A cranked arm carries a robot's wrist out to one side, with a cable running along it. Two shells enclose both; this is the lower one.

Datum: the wrist axis (y) where it crosses the forearm's centre line, x toward the hand. The shells meet at z = 0, and this one lies toward +z.
- The forearm ends at x = -199, 72 mm round.
- The crank is 44 mm high. It starts there at y -12 to 20 and ends at x = 17, between y = -55 and its joint face at y = -42.
- It has M3 threads, 7 mm deep, at (-62, -50.8) and (-172, -8) in its face at z = 22.
- The 5 mm cable swings out to y = -73.
- The hand's ring, 76 mm across, turns about the wrist axis from y = -41 inward.

It must shed rain, survive knocks and come off without disturbing the joint. 60 a year.

The shell must change from a 72 mm circle at the forearm to a flat box beside the wrist, 39 mm wide and 72 mm high with both halves on. Such a double curve at 60 a year is work for powder printing: PA12, painted, with no mould and no draft to respect.

The wall is 2.5 mm. The shell runs from x = -199 to 36 and closes in a round end about the wrist axis. Its outer side lies at y = -82, so the cable has room. Its inner side stops at y = -43 near the wrist, 2 mm short of the turning ring.

The crank's joint face has to come through there. A 58 mm round opening with a short notch toward the forearm frees it, so the shell lifts off while the joint stays bolted.

Two 10 mm bosses stand on the crank. The screw heads sink to 3 mm above it, so M3 x 8 screws reach 5 mm into the threads.

CAD program (CadQuery, mm):

```python
"""Lower wrist cover."""

import math
import cadquery as cq

CLEARANCE = {2: 2.4, 3: 3.4, 4: 4.5, 5: 5.5, 6: 6.6, 8: 9}  # ISO 273, medium
FOREARM = 555
FOREARM_END = 350
WRIST_FACE = -42
WRIST_ARM_H = 44
PLUG_X = FOREARM_END + 6 - FOREARM  # the forearm's end face, from the wrist
WRIST_COVER_SCREWS = [(-62, -50.8), (-172, -8)]
COVER_WALL = 2.5
WRIST_ROWS = [(PLUG_X, -36, 36, -36, 36, 2), (-180, -44, 35, -37, 37, 2.2), (-155, -62, 24, -40, 40, 2.8), (-130, -77, 3, -42, 42, 3.5), (-102, -82, -24, -41, 41, 4),
              (-80, -82, -40, -40, 40, 4.5), (-50, -82, -43, -38, 38, 5), (-10, -82, -43, -36, 36, 5), (36, -82, -43, -36, 36, 5)]
Z = cq.Vector(0, 0, 1)


def section(x, y0, y1, z0, z1, n, mid):
    """The upper half of an outline across X at x, above mid. n: 2 an ellipse, 6 nearly square."""
    y, half, high = (y0 + y1) / 2, (y1 - y0) / 2, z1 - mid
    turns = [k * math.pi / 400 for k in range(401)]
    fine = [cq.Vector(x, y + half * math.copysign(abs(math.cos(t)) ** (2 / n), math.cos(t)), mid + high * abs(math.sin(t)) ** (2 / n) * (0 < k < 400)) for k, t in enumerate(turns)]
    run = [0]
    for a, b in zip(fine, fine[1:]):
        run.append(run[-1] + (b - a).Length)
    spots = [(sum(r <= s for r in run) - 1, s) for s in [run[-1] * k / 12 for k in range(1, 12)]]
    points = [fine[0], *(fine[i] + (fine[i + 1] - fine[i]) * ((s - run[i]) / (run[i + 1] - run[i])) for i, s in spots), fine[-1]]
    ways = [Z * (way * run[-1] / 12) for way in (1, -1)]
    curve = cq.Edge.makeSpline(points, tangents=ways, parameters=list(range(13)), scale=False)
    return cq.Wire.assembleEdges([curve, cq.Edge.makeLine(cq.Vector(x, y0, mid), cq.Vector(x, y1, mid))])


def rounded(row, depth):
    """Rows that close an end over depth: a barrel about y."""
    x, y0, y1, z0, z1, n = row
    return [(x + depth * (1 - math.sqrt(1 - f * f)), y0, y1, z0 * f, z1 * f, n)
            for f in (0.12, 0.2, 0.3, 0.4, 0.5, 0.6, 0.7, 0.8, 0.87, 0.93, 0.97, 0.99, 1)]


def even(rows):
    """Rows at even steps, on curves that pass through the given ones and never overshoot them."""
    steps = [math.hypot(b[0] - a[0], max(abs(v - u) for u, v in zip(a[1:5], b[1:5]))) for a, b in zip(rows, rows[1:])]
    rates = [[(v - u) / h for u, v in zip(a, b)] for a, b, h in zip(rows, rows[1:], steps)]
    slopes = [rates[0], *([2 * p * q / (p + q) if p * q > 0 else 0 for p, q in zip(a, b)] for a, b in zip(rates, rates[1:])), rates[-1]]
    out, count = [], 28
    for i in range(count):
        s, k = i * sum(steps) / (count - 1), 0
        while k < len(steps) - 1 and s > steps[k]:
            s, k = s - steps[k], k + 1
        t, h = s / steps[k], steps[k]
        out.append([(1 + 2 * t) * (1 - t) ** 2 * a + t * (1 - t) ** 2 * h * p + t * t * (3 - 2 * t) * b + t * t * (t - 1) * h * q
                    for a, b, p, q in zip(rows[k], rows[k + 1], slopes[k], slopes[k + 1])])
    return out


def half_body(rows, depth, wall=0):
    """A smooth half solid along X, open at its first row and closed at its last; with wall, the room inside it."""
    if wall:
        near = [(rows[max(k - 1, 0)], rows[min(k + 1, len(rows) - 1)]) for k in range(len(rows))]
        rows = [(r[0], *(r[i] + wall * math.hypot(1, (b[i] - a[i]) / (b[0] - a[0])) * (1 if i % 2 else -1) for i in range(1, 5)), r[5]) for r, (a, b) in zip(rows, near)]
        rows = [(rows[0][0] - 1, *rows[0][1:]), *rows[1:-1], (rows[-1][0] - wall, *rows[-1][1:])]
    rows = rows[:-1] + rounded(rows[-1], wall - depth)[::-1]
    solid = cq.Solid.makeLoft([section(*row, -bool(wall)) for row in even(rows)])
    return cq.Workplane(obj=solid)


def screw_cylinders(z, d, height):
    """Cylinders on the cover's screw axes, from z up."""
    return cq.Workplane("XY", origin=(0, 0, z)).pushPoints(WRIST_COVER_SCREWS).circle(d / 2).extrude(height)


def make_lower_wrist_cover():
    outer, room, inner = (half_body(WRIST_ROWS, 36, wall) for wall in (0, COVER_WALL, COVER_WALL / 2))
    face = WRIST_ARM_H / 2
    posts = screw_cylinders(face, 10, 100).intersect(inner)
    return (
        outer.cut(room)
        .union(posts)
        .cut(screw_cylinders(face, CLEARANCE[3], 4))
        .cut(screw_cylinders(face + 3, 6.5, 100))
        .cut(cq.Workplane("XZ", origin=(0, WRIST_FACE + 5, 0)).circle(58 / 2).extrude(11))
        .cut(cq.Workplane("XY").box(36, 12, WRIST_ARM_H + 2).translate((-18, WRIST_FACE, 0)))
    )


result = make_lower_wrist_cover()
```
